Each hollow beam of a robot track's bed has an upright lug on its side at either end, for bolting the next module or an end plate. The lug needs a brace behind it.

- Lug: 55 mm out from the beam's side, 156 mm high, 20 mm thick
- Two M12 bolts, 27 mm out, 45 mm above and 46 mm below the brace's mid-plane; a socket must fit over their nuts
- A 12 mm dowel, 27 mm out, 20 mm below that plane, must stay free
- Sheet covers begin 27 mm above it
- When the carriage hits its end buffers, the bolts pull the lug along the beam with up to 14 kN
- Beam wall 8 mm
- 480 a year

The pull acts 27 mm out, so it puts 14 kN × 27 mm = 378 N m into the beam's side. Through the lug's 20 mm thickness alone, that is a couple of 19 kN on an 8 mm wall. A rib reaching 70 along the beam makes the root 90 long, and the couple falls to about 4 kN.

I lay the rib flat, between the two bolts, so it braces both. At 10 thick it leaves 9 to the dowel, and 40 from its faces to each bolt's centre, enough for a socket. It also stays well below the covers.

Against the lug it is 52 wide, 3 short of the lug's edge, which leaves a ledge for the weld. The outer edge runs straight for 10, then slopes to 10 wide at the far end. It is laser-cut from S235 and welded to both neighbours.

The model, in build123d:

```python
"""Lug rib."""

from build123d import *

PX = (1, 0, 0)
PY = (0, 1, 0)
UP = (0, 0, 1)
GUSSET_T = 10
LUG_RIB = [(0, 0), (52, 0), (52, 10), (10, 70), (0, 70)]


def across(axis, level):
    """The sketch plane square to an axis; it keeps the other two coordinates in their order."""
    return {"x": Plane.YZ.offset(level), "y": Plane.XZ.offset(-level), "z": Plane.XY.offset(level)}[axis]


def span(length, middle=0):
    return middle - length / 2, middle + length / 2


def outline(plane, points, radius=0, smooth=False):
    with BuildSketch(plane) as sketch:
        with BuildLine():
            Spline(*points, periodic=True) if smooth else Polyline(*points, close=True)
        make_face()
        if radius:
            fillet(sketch.vertices(), radius)
    return sketch.sketch


def prism(axis, points, levels, radius=0, mode=Mode.ADD):
    extrude(outline(across(axis, levels[0]), points, radius), levels[1] - levels[0], dir={"x": PX, "y": PY, "z": UP}[axis], mode=mode)


with BuildPart() as rib:
    prism("z", LUG_RIB, span(GUSSET_T))

result = rib.part
```
